Lower half of a cable plug's conducting housing, which also cools it. Datum: x centreline, y from the front, z from the seam.

- Cage: takes a plug 22.58 mm wide, with its underside at z -8.5 up to y 83. Its forward stop meets the plug at y 9.5; ahead of that, the plug's side walls must stay below z -2.6 to clear it. Side flaps catch at y 54, 1 mm deep, 62.5 N each.
- Air runs along y; the front of the lowest 3.5 mm stays 40% open.
- Card: 19.2 x 1.0 mm, centred on z 0, edge notches 1.8 mm long at y 33.5. Chip 8 mm square at (3.6, 29), face at z -1.4, 0.7 W, over a 1.5 mm soft pad wanting 13% squeeze.
- Two 8.9 mm cable legs at x ±4.5, leaving at y 116.4; 125 N pull. Their braids, folded back over the jackets and taped to 9.4 mm, are squeezed to 8.7 mm in the rear wall at y 98.4 to 100.4; a strain relief moulded on both legs fills y 100.4 to 109.4 and bears on the collar behind it.
- Release strip: arms 3.6 mm high at x ±9.7, springs held at y 78; crosspiece at y 102 to 105.8, z -5.2 to -5.6, stops after 2.5 mm with 90 N.
- Screws from the other half: M2 at (±8.3, 96), M1.6 at (0, 112.2). Its front hooks in with a toe on each side, at x 9.8 to 11.29 and y 8.7 to 15, down to z -4.3.
- 100,000 a year.

The part must conduct, cool and hold fine detail at 100,000 a year, so it is a zinc die casting, plated with copper and nickel, with the threads drilled and tapped.

Fins are cast on: eight channels 3.5 mm deep at 2.5 mm pitch, with 2° draft. They end in four vents of about 3.6 x 2.5 mm, which open 45% of the lowest 3.5 mm of the front.

Seats at z -0.5 carry the card, and keys 1.6 mm long enter its notches. A pedestal at z -2.7 leaves the pad 1.3 mm, a 13% squeeze.

Each side has a pocket 1.09 mm deep with a square front face for the flap. At the tail, a 2.9 mm post stands between the legs, dents both jackets against the pull and takes the M1.6 screw.

The neck has a recess 6.3 mm long: the crosspiece's 3.8 mm plus its 2.5 mm travel. Its end takes the 90 N over 10.5 x 0.4 mm, or 21 MPa. A tongue 0.8 mm high closes the seam.

The part in CadQuery (millimetres):

```python
"""Top shell. The plug lies on its fins, so this is the lower half, below the seam at z = 0."""

import math
import cadquery as cq

WIDTH, HEIGHT, LENGTH, TAIL = 22.58, 13.0, 100.4, 116.4  # OSFP module, with its 16 mm extension
STOP_Y, STOP_H, CAGE_Y = 9.5, 7.1, 83.0  # OSFP forward stop, and the step behind the cage's mouth
LATCH_X, LATCH_Y, LATCH_END, LATCH_LEAD = 10.2, 54.0, 61.5, 0.4  # pocket for the OSFP cage's flap
HALF, DRAFT, CORE_DRAFT, PLAY, RUN, ROUND = WIDTH / 2, 1.5, 3.0, 0.1, 0.2, 0.3
BOTTOM_Z, TOP_Z, WALL = 4.5, 5.0, 0.9  # depths from the seam; the fins make up the height
AXIS_Z = HEIGHT - BOTTOM_Z
FLOOR_Z = WALL - TOP_Z
SPINE_W = 10.5
NECK_Z, COLLAR_Y, COLLAR_W, COLLAR_Z, COLLAR_R = 5.0, 109.4, 20.0, 6.1, 3.2
SCREW_X = 8.3
SCREW_Y = 96.0
SCREW_D = 2.0
CLAMP_Y = 112.2
CLAMP_D = 1.6
ROOM_X, WAIST_X, BOSS_X, WEB_Z, KEEL_Z = 9.7, 7.5, 6.6, 1.5, 7.2
BULKHEAD_Y, TAPER_Y, WAIST_Y, WAIST_END, BOSS_Y, REAR_WALL_Y = 10.8, 45.5, 56.0, 92.0, 94.0, 98.4
LAP_Y, LAP_W, LAP_H = 16.0, 0.65, 0.8  # the tongue that closes the seam
POST_D, POST_Z, THREAD_L, DRILL_D, DRILL_L = 2.9, 3.0, 4.3, 1.25, 5.0  # the clamp screw's post between the legs
HOOK = [(STOP_Y, 0), (STOP_Y, -3.0), (8.7, -3.8), (8.7, -4.3), (10.7, -4.3), (15.0, 0)]  # toe that hooks the shells together
FIN_T, FIN_PITCH, FINS, FIN_DRAFT = 0.95, 2.5, 7, 2.0  # open-top OSFP heat sink
NOSE_LEAD, NOSE_RAMP = 0.5, 0.9  # lead-ins into the cage
VENT_Y, VENT_L, VENTS, VENT_ROOF = 3.0, 3.6, 4, 1.0  # the fins' channels end in vents through the wide lip and the nose
SHEET = 0.4
STROKE = 2.5
RAMP = 24.0
ARM_H, ARM_X, CREST_X, TIP_X, EAR_X = 3.6, 9.7, HALF - SHEET / 2, 10.7, 10.4
ARM_Y = 49.2
CREST_END = LATCH_Y - STROKE
JOGGLE_Y = 87.0
JOGGLE_L = 3.0
EAR_END = 105.8
VALLEY_Y = CREST_END + (CREST_X - ARM_X) / math.tan(math.radians(RAMP))
TUNNEL_Y, TUNNEL_END = 58.5, 84.0  # the shells close round the arms here
CROSS_Y = 102.0
CROSS_Z = -5.6
SPRING_L = 12.0
SPRING_Y = 66.0
SPRING_BORE = 1.9
SPRING_END = SPRING_Y + SPRING_L
CARD_T = 1.0
SEAT_X = 8.7
SEAT_Y = 18.0
SEAT_L = 3.0
KEY_Y = 33.5
KEY_L = 1.8
SLOT_Z = 0.8
CHIP = 8.0
CHIP_H = 0.9
CHIP_AT = (3.6, 29.0)
LIGHT_GAP = 1.3
CHIP_Z = CARD_T / 2 + CHIP_H
CABLE_D = 8.9
LEG_X = 4.5
JACKET_D = 8.2
TAPE_D = 8.7
FOLD_END = 104.0
BITE, BITE_Y, BELL_L = 0.2, (110.3, 114.2), 1.2  # ribs and bell mouth in the collar


def lean(height, angle=DRAFT):
    return height * math.tan(math.radians(angle))


def both_sides(points):
    """The outline that is symmetric about x = 0."""
    return points + [(-x, y) for x, y in reversed(points)]


def left_and_right(x, y=0):
    return [(x, y), (-x, y)]


def across(width, outline):
    """A side outline (y, z), extruded over a width that is centred on x = 0."""
    return cq.Workplane("YZ", origin=(-width / 2, 0, 0)).polyline(outline).close().extrude(width)


def turned(outline):
    """A round body about y, from its radii along it."""
    points = [(0, outline[0][1]), *outline, (0, outline[-1][1])]
    return cq.Workplane("XY").polyline(points).close().revolve(360, (0, 0, 0), (0, 1, 0))


def rod(d, start, end):
    return turned([(d / 2, start), (d / 2, end)])


def jacket_seat():
    """A leg's jacket as the strain relief and the collar squeeze it, with the bites of two ribs and the bell mouth."""
    r = JACKET_D / 2
    ribs = [point for y in BITE_Y for point in ((r, y - 0.55), (r - BITE, y - 0.3), (r - BITE, y + 0.3), (r, y + 0.55))]
    return turned([(r, REAR_WALL_Y + RUN), *ribs, (r, TAIL - BELL_L), (CABLE_D / 2, TAIL)])


def post(play=0.0):
    """It rises from the top shell's collar, dents both jackets, keys into the other collar and takes the clamp screw."""
    height = POST_Z + JACKET_D / 2
    return (
        cq.Workplane("XY", origin=(0, CLAMP_Y, play / 2 - JACKET_D / 2))
        .circle(POST_D / 2 + play + lean(height))
        .extrude(height, taper=DRAFT)
    )


def lap(play=0.0):
    """The tongue along both sides of the room, or with play its rebate."""
    line = [(ROOM_X, LAP_Y - 4 * play), (ROOM_X, TAPER_Y), (WAIST_X, WAIST_Y), (WAIST_X, WAIST_END - 1 + 4 * play)]
    return (
        cq.Workplane("XY")
        .polyline([(x + LAP_W + play / 2, y) for x, y in line] + [(x - 2 * play, y) for x, y in reversed(line)])
        .close()
        .extrude(LAP_H + play, taper=DRAFT)
        .mirror("YZ", union=True)
    )


def shell_room(depth):
    """The shielded room: wide at the card, waisted between the slide's arms, narrow between the screws."""
    outline = both_sides([(ROOM_X, BULKHEAD_Y), (ROOM_X, TAPER_Y), (WAIST_X, WAIST_Y), (WAIST_X, WAIST_END), (BOSS_X, BOSS_Y), (BOSS_X, REAR_WALL_Y)])
    plan = cq.Sketch().polygon(outline + outline[:1]).vertices("<Y or >Y").fillet(0.8)
    return (
        cq.Workplane("XY")
        .placeSketch(plan)
        .extrude(depth, taper=CORE_DRAFT)
        .faces(">Z")
        .edges()
        .fillet(ROUND)
    )


def half_shell(depth, back, spine, seat_z, pad_gap):
    """What the two shells share, standing on the seam. back and spine are side outlines, nose to tail."""
    roof = depth - WALL
    collar = across(
        COLLAR_W,
        [(COLLAR_Y, COLLAR_Z), (COLLAR_Y + lean(COLLAR_Z), 0), (TAIL - lean(COLLAR_Z), 0), (TAIL, COLLAR_Z)],
    )
    shell = collar.edges("|Y and >Z").fillet(COLLAR_R)
    shell = shell.union(across(WIDTH, [(STOP_Y, 0), (LENGTH - lean(back[-1][1]), 0), *reversed(back)]))
    # the spine runs on as the neck
    neck = [(LENGTH - 1, depth - 0.5), (LENGTH - 1, NECK_Z), (TAIL - 2, NECK_Z), (TAIL - 2, COLLAR_Z), *reversed(spine)]
    shell = shell.union(across(SPINE_W, neck)).cut(shell_room(roof))

    # The card passes the bulkhead and lies between four pairs of seats
    slot = [(STOP_Y, 0), (BULKHEAD_Y + 1, 0), (BULKHEAD_Y + 1, SLOT_Z), (STOP_Y + lean(roof, CORE_DRAFT), SLOT_Z), (STOP_Y, roof)]
    shell = shell.cut(across(2 * ROOM_X, slot))
    flare = 2 * lean(roof - seat_z, CORE_DRAFT)
    seats = (
        cq.Workplane("XY", origin=(0, 0, roof))
        .pushPoints(left_and_right(SEAT_X + 0.7, SEAT_Y) + left_and_right(SEAT_X + 0.7, KEY_Y))
        .rect(1.4 + flare, SEAT_L + flare)
        .extrude(seat_z - roof, taper=CORE_DRAFT)
    )
    shell = shell.union(seats)
    # pedestal for the thermal pad
    height = roof - CHIP_Z - pad_gap
    flare = lean(height, 2 * CORE_DRAFT)
    pad = cq.Sketch().rect(CHIP + 2 * flare, CHIP + 2 * flare).vertices().fillet(1 + flare)
    pedestal = cq.Workplane("XY", origin=(*CHIP_AT, roof)).placeSketch(pad).extrude(-height, taper=2 * CORE_DRAFT)
    shell = shell.union(pedestal)

    # Seats that squeeze the taped braids in the rear wall and the jackets in the collar
    for x, y in left_and_right(LEG_X):
        shell = shell.cut(rod(TAPE_D, REAR_WALL_Y - 0.5, FOLD_END).translate((x, y, 0)))
        shell = shell.cut(jacket_seat().translate((x, y, 0)))
    shell = shell.cut(
        cq.Workplane("XY", origin=(0, BOSS_Y, 0)).box(2 * LEG_X, TAIL - BOSS_Y, 2 * WEB_Z, centered=(True, False, True))
    )

    # The arms run outside the room: in open tracks at both ends, and between them in tunnels that hold the springs
    side, out = SHEET / 2 + RUN, HALF + 1
    track = (
        cq.Workplane("XY")
        .polyline([
            (out, ARM_Y - 3), (out, TUNNEL_Y), (ARM_X + side, TUNNEL_Y), (ARM_X + side, TUNNEL_END), (out, TUNNEL_END), (out, LENGTH + 1),
            (EAR_X - side, LENGTH + 1), (EAR_X - side, JOGGLE_Y + JOGGLE_L + STROKE + RUN), (ARM_X - side, JOGGLE_Y + STROKE + RUN),
            (ARM_X - side, VALLEY_Y - RUN), (TIP_X - side, CREST_END + 0.7), (TIP_X - side, ARM_Y - RUN),
        ])
        .close()
        .extrude(ARM_H / 2 + RUN, taper=DRAFT)
    )
    shell = shell.cut(track).cut(track.mirror("YZ"))
    for x, y in left_and_right(ARM_X):
        shell = shell.cut(rod(SPRING_BORE, SPRING_Y - 0.5, SPRING_END).translate((x, y, 0)))
    # latch pockets, whose lead takes over a flap that the crest has lifted
    pocket = (
        cq.Workplane("XY")
        .polyline([(HALF, LATCH_Y - 2 * LATCH_LEAD), (HALF, LATCH_END), (LATCH_X, LATCH_Y + 1.5), (LATCH_X, LATCH_Y), (HALF - LATCH_LEAD, LATCH_Y)])
        .close()
        .extrude(depth)
    )
    return shell.cut(pocket).cut(pocket.mirror("YZ"))


def vent(width, depth):
    """A drafted block from the wide lip's inner face toward the fins' tips."""
    return (
        cq.Workplane("XY", origin=(0, VENT_Y, FLOOR_Z))
        .rect(width, VENT_L)
        .extrude(-depth, taper=CORE_DRAFT)
        .faces("<Z")
        .edges("<X or >X")
        .fillet(ROUND)
    )


def fins():
    """The heat sink, cast on the top shell's back. Its nose is closed, with a ramp that leads into the cage."""
    high, gap = AXIS_Z - TOP_Z, FIN_PITCH - FIN_T
    sink = across(WIDTH, [(0, -TOP_Z), (lean(high), -AXIS_Z), (CAGE_Y - lean(high), -AXIS_Z), (CAGE_Y, -TOP_Z)])
    channels = (
        cq.Sketch()
        .rarray(FIN_PITCH, 1, FINS + 1, 1)
        .trapezoid(gap + 2 * lean(high, FIN_DRAFT), high, 90 - FIN_DRAFT)
        .reset()
        .vertices(">Y")
        .fillet(ROUND)
    )
    sink = sink.cut(
        cq.Workplane("XZ", origin=(0, VENT_Y, -TOP_Z - high / 2)).placeSketch(channels).extrude(-CAGE_Y)
    )
    sink = sink.union(vent(2 * ROOM_X + 1, AXIS_Z + FLOOR_Z))
    return sink.cut(across(WIDTH, [(0, -AXIS_Z), (NOSE_RAMP, -AXIS_Z), (0, NOSE_LEAD - AXIS_Z)]))


back = [(STOP_Y, TOP_Z), (LENGTH, TOP_Z)]
spine = [(BOSS_Y - 4, TOP_Z), (LENGTH, KEEL_Z), (COLLAR_Y, KEEL_Z)]
rim, slack = BOTTOM_Z - STOP_H, [(0, 0), (0, 0), (-1, -1), (-1, -1), (0.5, -1), (1.5, 0)]  # the toe has room everywhere but under its catch
shell = half_shell(TOP_Z, back, spine, CARD_T / 2, LIGHT_GAP).mirror("XY")
# the wide lip, with side walls that stay clear of the forward stop
lip = (
    cq.Workplane("XZ")
    .polyline(both_sides([(HALF, -TOP_Z), (HALF, rim), (ROOM_X, rim), (ROOM_X - PLAY, FLOOR_Z)]))
    .close()
    .extrude(-STOP_Y)
)
shell = shell.union(lip).union(fins()).union(lap()).union(post())

wide, deep, high = 2 * FIN_PITCH - FIN_T, AXIS_Z + FLOOR_Z - VENT_ROOF, AXIS_Z - TOP_Z - VENT_ROOF
for i in range(VENTS):
    shell = shell.cut(vent(wide, deep).translate(((i - (VENTS - 1) / 2) * 2 * FIN_PITCH, 0, 0)))
mouths = (
    cq.Sketch()
    .rarray(2 * FIN_PITCH, 1, VENTS, 1)
    .rect(wide - 2 * lean(deep, CORE_DRAFT) - PLAY, high)
    .reset()
    .vertices()
    .fillet(ROUND)
)
shell = shell.cut(cq.Workplane("XZ", origin=(0, 0, -TOP_Z - high / 2)).placeSketch(mouths).extrude(-VENT_Y))
# lead-ins on both front corners
shell = shell.cut(cq.Workplane("XY").pushPoints(left_and_right(HALF)).polygon(4, 2 * NOSE_LEAD).extrude(-AXIS_Z))

socket = [(y + dy * RUN, z + dz * RUN) for (y, z), (dy, dz) in zip(HOOK, slack)]
start, end = BULKHEAD_Y + ROUND, socket[-1][0]
behind = [(start, 0), (start, start - end), (end, 0)]  # opens into the room, so the drafted wall leaves no fin
sockets = (
    cq.Workplane("YZ", origin=(ROOM_X, 0, 0))
    .polyline(socket)
    .close()
    .extrude(HALF - ROOM_X)
    .union(cq.Workplane("YZ", origin=(ROOM_X - 0.6, 0, 0)).polyline(behind).close().extrude(HALF - ROOM_X + 0.6))
)
shell = shell.cut(sockets).cut(sockets.mirror("YZ"))

# keys for the card's notches
keys = (
    cq.Workplane("XY", origin=(0, 0, -CARD_T / 2))
    .pushPoints(left_and_right(SEAT_X + PLAY + 0.7, KEY_Y))
    .rect(1.4, KEY_L - 2 * PLAY)
    .extrude(CARD_T)
    .edges("|Z")
    .fillet(0.5)
)
shell = shell.union(keys)
# a recess in the neck, whose ends stop the crosspiece
recess = (
    cq.Workplane("XY", origin=(0, CROSS_Y, -NECK_Z))
    .rect(SPINE_W, EAR_END - CROSS_Y + STROKE, centered=(True, False))
    .extrude(CROSS_Z - RUN + NECK_Z)
)
shell = shell.cut(recess)

shell = shell.copyWorkplane(cq.Workplane("XY")).pushPoints(left_and_right(SCREW_X, SCREW_Y)).hole(SCREW_D)
shell = (
    shell.copyWorkplane(cq.Workplane("XY", origin=(0, 0, POST_Z)))
    .pushPoints([(0, CLAMP_Y)])
    .cboreHole(DRILL_D, CLAMP_D, THREAD_L, DRILL_L)
)

result = shell
```
